A thin glass window shields the focusing lens of a laser welding head from spatter. The operator changes it often, with gloves on, so it sits in a part that pulls out sideways.

From the beam's axis:
- The head has a 24 mm bore across the beam. It opens in a flat face at 24 mm and ends 17 mm beyond the beam; its mouth has a 15° lead-in, 2 mm long.
- An M4 set screw enters the bore from the rear, square to beam and bore, 9 mm from the beam toward the mouth.
- Window: 18 mm across, 2 thick, held by a press-in silicone ring, also 2 thick.
- Clear opening for the beam: at least 13 mm.
- The window must lie square to the beam, and no dust may get in past the part.
- 200 a year.

A round bore asks for a round part, so the drawer is turned from 6061 bar, 0.04 mm smaller than its bore, then bored across for the window.

That cross bore is 15 mm for the beam, opened to 18 down to the middle. The window rests on the step with its ring on top, and 3 mm of wall is left on each side.

A collar of 32 mm stops against the head's face and sets the depth; a knob of 22 mm gives gloves a hold. Between window and collar runs a groove 2 mm wide with a 21.6 mm root. It takes an O-ring of 1.5 mm cord, squeezed to 1.2.

A round drawer could turn. The set screw therefore bears on a small flat, 8 mm long, which squares the window to the beam and keeps the drawer from sliding out.

CAD program (CadQuery, mm):

```python
"""Drawer. Carries the protective window; z runs along the head's bore, from the beam's axis toward the mouth, y along the beam toward the lens, and x to the rear."""

import cadquery as cq

FIT = 0.02
WINDOW_W = 48
DRAWER_FLAT = 9
DRAWER_RING = (21.6, (16, 18))
DRAWER_BORE = 24

half, (root, (near, far)) = WINDOW_W / 2, DRAWER_RING

stem = (
    cq.Workplane("XY", origin=(0, 0, -16))
    .circle(DRAWER_BORE / 2 - FIT)
    .extrude(half + 16)
    .faces("<Z").edges().chamfer(0.5)
)
flange = (
    cq.Workplane("XY", origin=(0, 0, half))
    .circle(32 / 2)
    .extrude(7)
    .edges("%CIRCLE").chamfer(0.5)
)
knob = (
    cq.Workplane("XY", origin=(0, 0, half + 7))
    .circle(22 / 2)
    .extrude(11)
    .faces(">Z").edges().chamfer(0.5)
)
drawer = stem.union(flange).union(knob)

# groove of the O-ring
groove = (
    cq.Workplane("XY", origin=(0, 0, near))
    .circle(25 / 2)
    .circle(root / 2)
    .extrude(far - near)
)
drawer = drawer.cut(groove)

drawer = drawer.cut(cq.Workplane("XZ").circle(15 / 2).extrude(13, both=True))
drawer = drawer.cut(cq.Workplane("XZ").circle(18 / 2).extrude(-13))
drawer = drawer.cut(cq.Workplane("XY").box(2, 16, 8).translate((12, 0, DRAWER_FLAT)))

result = drawer
```
